You are designing the second reduction wheel of a servo gear train. z = 0 is the underside of its teeth, and everything is measured from its own axis.

- It is driven by an 11-tooth pinion, module 0.3, profile shift +0.4, 9.0 mm away. It needs 49 teeth, between z 0 and 1.5.
- It passes its torque, 0.22 N m at stall, to a steel pinion on the same axis: 10 teeth, module 0.4, shift +0.4, turned down to 4.1 mm at its lower end. That end stands on a fixed post at z 4.15.
- The post is 4.4 mm across. Below z 2.65 it widens to a hood of 7.4 mm. Both stand inside the wheel.
- 9.0 mm away, a 6.9 mm pinion turns above z 1.95, and a 14.5 mm wheel above z 6.3.

Unloaded it runs at about 690 rpm, greased. Make 100,000 a year.

The teeth must lie low while the pinion sits above a fixed post, so the wheel becomes a hat over that post.

Tooth force is 0.22 / 0.00735 = 30 N. On a 1.5 mm face that is about 190 MPa at the root, which brass C360 takes, and brass turns and hobs quickly. Its flanks are soft, though, and will wear in long running under load.

The blank is turned from bar and hollowed from below to 8.0 mm, 0.3 mm clear of the hood. The crown is 9.6 mm outside, which leaves a 0.8 mm wall and 0.75 mm to the neighbouring pinion. It ends at z 5.85, 0.45 mm under the next wheel.

The 1.4 mm roof has a broached hole with the pinion's own tooth form, 0.03 mm tighter than the stub. Torque then passes through teeth and not friction. The roof's underside is 0.3 mm above the post, so only the steel stub rubs there.

CAD program (CadQuery, mm):

```python
"""Second wheel, built with the underside of its teeth on z = 0.

Names that end in _Z are levels in the servo, from its bottom face; there that underside lies at WHEEL_2_Z.
"""

import math
import cadquery as cq

LEAD_IN = 0.3
BREAK = 0.1
SHIFT = 0.4  # of each pinion
MESH_2 = (0.3, 11, 49, -SHIFT)
MESH_3 = (0.4, 10, 35, -SHIFT)
PRESSURE_ANGLE, ROOT_FILLET = 20, 0.2  # degrees, modules
BACKLASH = 0.03  # of each mesh, taken off the wheel; with the play of all bores the output has 0.9 degrees
WHEEL_1_T = 1.0
WHEEL_2_T = 1.5
OUTPUT_T = 3.9
WHEEL_GAP = 0.45
THRUST = 0.3  # a stub stands this far out of its wheel and takes the end thrust
GEAR_1_Z = 24.8
WHEEL_1_Z = GEAR_1_Z + THRUST
WHEEL_2_Z = WHEEL_1_Z + WHEEL_1_T + WHEEL_GAP
GEAR_3_Z = WHEEL_2_Z + WHEEL_2_T + WHEEL_GAP  # the output's teeth start here too
WHEEL_3_Z = GEAR_3_Z + OUTPUT_T + WHEEL_GAP
HAT_D, HAT_BORE, HAT_ROOF = 9.6, 8.0, 1.4  # the second wheel is a hat over the post
HAT_TOP_Z = WHEEL_3_Z - WHEEL_GAP
STUB_2 = (4.1, 3.5)
STUB_PRESS = 0.03  # the wheel's toothed hole is this much tighter than the stub


def tip_radius(module, teeth, shift):
    return module * (teeth / 2 + 1 + shift)


def wheel_radius(mesh):
    return tip_radius(mesh[0], mesh[2], mesh[3])


def tooth_gaps(module, teeth, shift, height, backlash=0.0):
    """The gaps between involute teeth, one tooth standing on +X."""
    pressure = math.radians(PRESSURE_ANGLE)
    base = module * teeth / 2 * math.cos(pressure)
    root = module * (teeth / 2 - 1.25 + shift)
    outside = tip_radius(module, teeth, shift) + 0.05 * module
    thickness = module * (math.pi / 2 + 2 * shift * math.tan(pressure)) - backlash
    fillet = ROOT_FILLET * module
    foot = math.sqrt((root + fillet) ** 2 - fillet**2)  # where the root fillet meets the flank

    def flank(r, side):
        roll = math.acos(min(base / r, 1))
        half_tooth = thickness / (module * teeth) + (math.tan(pressure) - pressure) - (math.tan(roll) - roll)
        a = side * (math.pi / teeth - half_tooth)
        return r * math.cos(a), r * math.sin(a)

    def root_fillet(side):
        """The fillet's end on the root circle and its middle."""
        x, y = flank(foot, side)
        a = math.atan2(y, x)
        c = a - side * math.asin(fillet / (root + fillet))
        m = (a + c) / 2 + side * 0.75 * math.pi
        end = (root * math.cos(c), root * math.sin(c))
        middle = (
            (root + fillet) * math.cos(c) + fillet * math.cos(m),
            (root + fillet) * math.sin(c) + fillet * math.sin(m),
        )
        return end, middle

    start = base if base - root > module / 4 else foot  # below the base circle the flank is radial
    radii = [start + (outside - start) * f for f in (0, 0.1, 0.3, 0.6, 1)]
    end_1, middle_1 = root_fillet(-1)
    end_2, middle_2 = root_fillet(1)

    outline = cq.Workplane("XY").moveTo(*end_1).threePointArc(middle_1, flank(foot, -1))
    if start > foot:
        outline = outline.lineTo(*flank(start, -1))
    outline = (
        outline.spline([flank(r, -1) for r in radii[1:]], includeCurrent=True)
        .threePointArc((outside + 0.05 * module, 0), flank(outside, 1))
        .spline([flank(r, 1) for r in reversed(radii[:-1])], includeCurrent=True)
    )
    if start > foot:
        outline = outline.lineTo(*flank(foot, 1))
    outline = outline.threePointArc(middle_2, end_2).threePointArc((root, 0), end_1).close()

    gap = outline.extrude(height).solids().val()
    return cq.Compound.makeCompound(
        [gap.rotate(cq.Vector(0, 0, 0), cq.Vector(0, 0, 1), 360 * (i + 0.5) / teeth) for i in range(teeth)]
    )


def toothed_hole(mesh, stub, height):
    """The broached hole of a wheel, which grips the turned-down teeth of its pinion."""
    return (
        cq.Workplane("XY")
        .circle((stub[0] - STUB_PRESS) / 2)
        .extrude(height)
        .cut(tooth_gaps(mesh[0], mesh[1], SHIFT, height, STUB_PRESS))
        .union(cq.Workplane("XY").circle(stub[1] / 2).extrude(height))
    )


def wheel_profile(mesh, thickness):
    """Half the section of a plain wheel's blank."""
    r = wheel_radius(mesh)
    return [(0, 0), (r - BREAK, 0), (r, BREAK), (r, thickness - BREAK), (r - BREAK, thickness), (0, thickness)]


def hat_profile():
    """Half the section of the second wheel's blank."""
    top = HAT_TOP_Z - WHEEL_2_Z
    return [(0, top - HAT_ROOF), (HAT_BORE / 2, top - HAT_ROOF), (HAT_BORE / 2, 0), *wheel_profile(MESH_2, WHEEL_2_T)[1:-1],
            (HAT_D / 2, WHEEL_2_T), (HAT_D / 2, top - LEAD_IN), (HAT_D / 2 - LEAD_IN, top), (0, top)]


profile = hat_profile()
mesh = MESH_2
pinion_mesh = MESH_3
stub = STUB_2

height = max(z for _, z in profile)
result = (
    cq.Workplane("XZ")
    .polyline(profile)
    .close()
    .revolve(360, (0, 0, 0), (0, 1, 0))
    .cut(tooth_gaps(mesh[0], mesh[2], mesh[3], height, BACKLASH))
    .cut(toothed_hole(pinion_mesh, stub, height))
)
```
